- Holds two felt silencers in the end of a gripper and lets their exhaust out; 500 a year.
- Lies flush in a recess 111.6 × 36.6 mm, 1.52 mm deep, with 4 mm corners. Datum: the recess's centre.
- Two M3 screws at x ±51.5, y 0.
- Silencers: centred at x ±28, each with 34 × 27 mm of open air way behind it. They press outward on the cover. Each passes up to 465 L/min.
- An air fitting stands at x 0, y 4, with a 17 mm hexagon. The cover must lift off over it.
- Knocked by cartons, wiped down, and removed often for cleaning.

A flat plate with many openings is a laser job, with no tool to pay for at 500 a year. Stainless 304 needs no coating on the cut edges and stands wiping and knocks. Sheet of 1.52 mm fills the recess exactly, and the 111 × 36 mm outline leaves 0.3 mm of play all round.

Over each silencer are seven slots, 3 × 27 mm, at 4.8 mm pitch. They span the open air way, and the 1.8 mm bars between them keep the felt in. Their area is about 553 mm², so 465 L/min leaves at 14 m/s.

The fitting's hexagon measures 19.6 mm over its corners. A 21 mm hole passes over it, so the fitting stays in place during cleaning, and 1.6 mm of metal remains between this hole and the nearest slot. The screw holes are 3.4 mm.

The model, in FreeCAD:

```python
"""Exhaust cover."""

import FreeCAD as App
import Part
from FreeCAD import Vector

M3_CLEAR = 3.4
PAD_X = 28
PAD_Y = 20.5
POCKET_R = 4
SHEET_T = 1.52  # 16 gauge
COVER_L = 111
COVER_W = 36
COVER_SCREW_X = 51.5
COVER_HOLE_D = 21
VENTS, VENT_W, VENT_L, VENT_PITCH = 7, 3, 27, 4.8
EJECTOR_Y = 21.5
FEED_Y = 3
INLET_Y = EJECTOR_Y + FEED_Y
PADS = [(s * PAD_X, PAD_Y) for s in (-1, 1)]
COVER_SCREWS = [(s * COVER_SCREW_X, 0) for s in (-1, 1)]
VENT_X = [x + (i - (VENTS - 1) / 2) * VENT_PITCH for x, _ in PADS for i in range(VENTS)]

cover = Part.makeBox(COVER_L, COVER_W, SHEET_T, Vector(-COVER_L / 2, -COVER_W / 2, 0))
corners = [e for e in cover.Edges if e.BoundBox.ZLength > SHEET_T / 2]
cover = cover.makeFillet(POCKET_R, corners)

r = VENT_W / 2
h = VENT_L / 2 - r
vent_wire = Part.Wire([
    Part.LineSegment(Vector(r, -h, 0), Vector(r, h, 0)).toShape(),
    Part.Arc(Vector(r, h, 0), Vector(0, h + r, 0), Vector(-r, h, 0)).toShape(),
    Part.LineSegment(Vector(-r, h, 0), Vector(-r, -h, 0)).toShape(),
    Part.Arc(Vector(-r, -h, 0), Vector(0, -h - r, 0), Vector(r, -h, 0)).toShape(),
])
vent = Part.Face(vent_wire).extrude(Vector(0, 0, SHEET_T))

cuts = [Part.makeCylinder(COVER_HOLE_D / 2, SHEET_T, Vector(0, INLET_Y - PAD_Y, 0))]
cuts += [vent.translated(Vector(x, 0, 0)) for x in VENT_X]
cuts += [Part.makeCylinder(M3_CLEAR / 2, SHEET_T, Vector(x, y, 0)) for x, y in COVER_SCREWS]
cover = cover.cut(cuts)

result = cover
Part.show(result)
```
